- A fixed bearing for an acetal double gear in a pool robot's track drive; it must also keep the gear from coming off.
- Datum: the hull's side wall, heights outward.
- It sits on a plastic pin of the hull, 7.6 mm across at its tip and 7.9 mm at the wall, 13.3 mm high, with a pilot hole for a 3.5 mm screw.
- The gear's bore is 11.5 mm at 0.3 mm height and widens to 11.8 mm at 13 mm, where its hub ends.
- A wheel's web turns at 19 mm. The bush and the screw's 2.9 mm head stay under it.
- Peak tooth forces on the gear: 67 N at 6 mm height and 83 N at 14.5 mm, in opposite directions. 95 rpm.
- No grease, water with sand, 60,000 a year.

Acetal on the hull's own pin would wear the hull, so a replaceable sleeve goes between. HDPE takes up almost no water, keeps its size and slides on acetal without grease.

The opposed tooth forces tilt the gear, so the bush uses the full length of the hub. About the bush's middle the tilt is 67 × 0.8 + 83 × 7.7 = 693 N mm, and 6 × 693 / (11.3 × 12.5²) = 2.4 MPa at the edges, low for HDPE.

Outside it tapers with the gear's bore and leaves 0.15 mm a side; inside it clears the pin by 0.05 mm. A 2 mm flange, 15.5 mm across, lies on the pin's tip and holds the gear with 0.3 mm of play at each end. The screw clamps the flange to the pin and never the gear. Flange and head end at 18.2 mm, under the web. It is injection moulded, parted under the flange.

The model, in CadQuery:

```python
"""Lay bush. Goes over the chassis' pin, carries the lay gear and holds it on."""

import math
import cadquery as cq

DRAFT = 0.6
LEAN = math.tan(math.radians(DRAFT))
CLEAR = 1.95
LAY_R = 3.8
LAY_BUSH_R = 5.6
LAY_END = 13


def turned(*points):
    """A profile of (radius, z), revolved about z."""
    return cq.Workplane("XZ").polyline(points).close().revolve(360, (0, 0), (0, 1))


end, outer, inner = LAY_END + 0.3, LAY_BUSH_R + LAY_END * LEAN, LAY_R + 0.05
bush = turned((inner + 0.6, 0.1), (LAY_BUSH_R - 0.4, 0.1), (LAY_BUSH_R, 0.6), (outer, end), (outer + 2, end), (outer + 2, end + 2), (CLEAR, end + 2), (CLEAR, end),
              (inner, end), (inner + LAY_END * LEAN, 0.6))

result = bush
```
